At one front corner of a cleaning robot a small gearmotor turns a sweeping brush. It needs a mount that also keeps hair and spray away from it.

Datum: the brush's axis and the underside of the aluminium chassis plate, 108 mm above the floor.

- Gearmotor: 36 mm across and 60 mm long; its lower face must sit 67 mm below the plate. A 12 mm boss stands 2 mm below that face, with three M3 threads on a 28 mm circle round it.
- Brush hub: turns below; its top is 75 mm under the plate.
- Motor lead: goes up through a 22 mm hole in the plate, close to the axis.
- The plate is 4.76 mm thick and may be drilled and tapped round the motor.
- Torque: 0.3 N m running, 0.9 N m when the brush jams.
- Splashes, dust and floor cleaner.
- Quantity: 2,000 a year.

A bracket would hold the motor but leave it open to hair. A deep cup closed by the plate does both jobs, and injection moulding makes it in one piece.

It hangs 70 mm below the plate, 5 mm above the turning hub. The floor is 3 mm thick, which puts the motor's face at 67 mm. In it are a 12.3 mm hole that centres the boss and three 3.4 mm holes for the motor's screws.

The bore is 38 mm at the floor and widens upward by 1° a side, so the motor drops in with 1 mm round it and the core draws out. About 7 mm above the motor is left for the lead. The wall is 2.5 mm.

Three ears at a radius of 30 mm screw to the plate. A jam of 0.9 N m puts 0.9/(3 × 0.030) = 10 N on each. Polypropylene resists the cleaner, and 30% glass keeps the long cup stiff.

CAD program (OpenSCAD, mm):

```openscad
// Side brush cup. Carries the gearmotor and keeps hair and spray off it.

$fn = 96;
eps = 0.01;

DRAFT = 0.0175;     // 1 degree
CLEAR_3 = 3.4;      // clearance holes
CLEAR_4 = 4.5;
CHASSIS_Z = 108;

CUP_Z = 38;
CUP_D = 38;
CUP_EARS_R = 30;
CUP_EARS = [60, 180, 300];
BRUSH_MOTOR_SCREWS_R = 14;
BRUSH_MOTOR_SCREWS = [0, 120, 240];
MOTOR_BOSS_D = 12.3;

WALL = 2.5;
FLOOR = 3;
EAR_W = 12;
EAR_T = 3;

r = CUP_D / 2;
depth = CHASSIS_Z - CUP_Z;


// Children at each angle on a circle about z.
module ring(radius, angles) {
    for (a = angles)
        rotate([0, 0, a]) translate([radius, 0, 0]) children();
}

// A drafted round body from z0 up to z = 0, with a rounded bottom edge.
// The wall runs on past z = 0 by over.
module turned(r_low, r_top, z0, fillet, over = 0) {
    slope = (r_top - r_low) / -z0;
    lean = atan(slope);
    centre = [r_low + fillet * (slope - sqrt(1 + slope * slope)), z0 + fillet];
    steps = 16;

    rotate_extrude()
        polygon(concat(
            [[0, z0]],
            [for (i = [0 : steps])
                let (a = -90 + (90 - lean) * i / steps)
                centre + fillet * [cos(a), sin(a)]],
            [[r_low + slope * (over - z0), over], [0, over]]
        ));
}

// Ears under z = 0, which run in to a cup's wall.
module cup_ears() {
    for (a = CUP_EARS)
        rotate([0, 0, a])
            translate([0, 0, -EAR_T])
                hull()
                    for (x = [0.6 * CUP_EARS_R, CUP_EARS_R])
                        translate([x, 0, 0]) cylinder(d = EAR_W, h = EAR_T);
}

module floor_hole(d) {
    translate([0, 0, -depth - eps]) cylinder(d = d, h = FLOOR + 1 + eps);
}


difference() {
    union() {
        turned(r + WALL, r + WALL + DRAFT * depth, -depth, 3);
        cup_ears();
    }

    turned(r, r + DRAFT * depth, FLOOR - depth, 0.5, over = eps);

    ring(CUP_EARS_R, CUP_EARS)
        translate([0, 0, -EAR_T - 1]) cylinder(d = CLEAR_4, h = EAR_T + 2);

    floor_hole(MOTOR_BOSS_D);
    ring(BRUSH_MOTOR_SCREWS_R, BRUSH_MOTOR_SCREWS) floor_hole(CLEAR_3);
}
```
